A servo motor's rotor turns at up to 3,000 rpm and is balanced after its magnets are bonded on. At each end of the laminated core it needs a ring from which metal can be drilled, and which keeps the core from creeping along the shaft. The seat on the shaft is 48 mm across. In front, the ring fills the 4 mm between a 54 mm shaft shoulder and the core; the one behind is free on its outer side. Magnets lie on the core from a radius of 48.8 mm outward. Three fixed screw heads reach in to a radius of 45.7 mm beside the front ring, and overlap it lengthwise. With two in each motor, that makes 16,000 a year.

The screw heads set the outside. At 88 mm across, the ring passes them with 1.7 mm to spare and still offers a broad face to drill. A 6 mm hole 2 mm deep at 38 mm radius takes off 0.45 g, a correction of 17 g mm.

Stainless 304 is hardly magnetic. It draws little flux from the magnets' ends, and its drilling chips cling far less than plain steel's to a rotor that is already magnetised. Cutting does make them slightly magnetic, so the rotor is wiped clean of chips before it is built in.

The ring is turned from hollow bar, 4 mm thick to fill the gap at the shoulder. Its bore is ground to 47.95 mm, 0.05 under the seat, so a press fit alone holds it against the core. Half-millimetre chamfers on both sides let it start squarely, and it can go on either way round.

The model, in CadQuery:

```python
"""Balance ring."""

import cadquery as cq

LEAD_IN = 0.5
PRESS = 0.05  # interference of the rotor's sheets and rings on the shaft
CORE_SEAT_D = 48
BALANCE_D, BALANCE_T = 88, 4

bore = CORE_SEAT_D - PRESS
outside = BALANCE_D
thickness = BALANCE_T

result = (
    cq.Workplane("XY")
    .circle(outside / 2)
    .circle(bore / 2)
    .extrude(thickness)
    .faces("<Z or >Z")
    .edges()
    .chamfer(LEAD_IN)
)
```
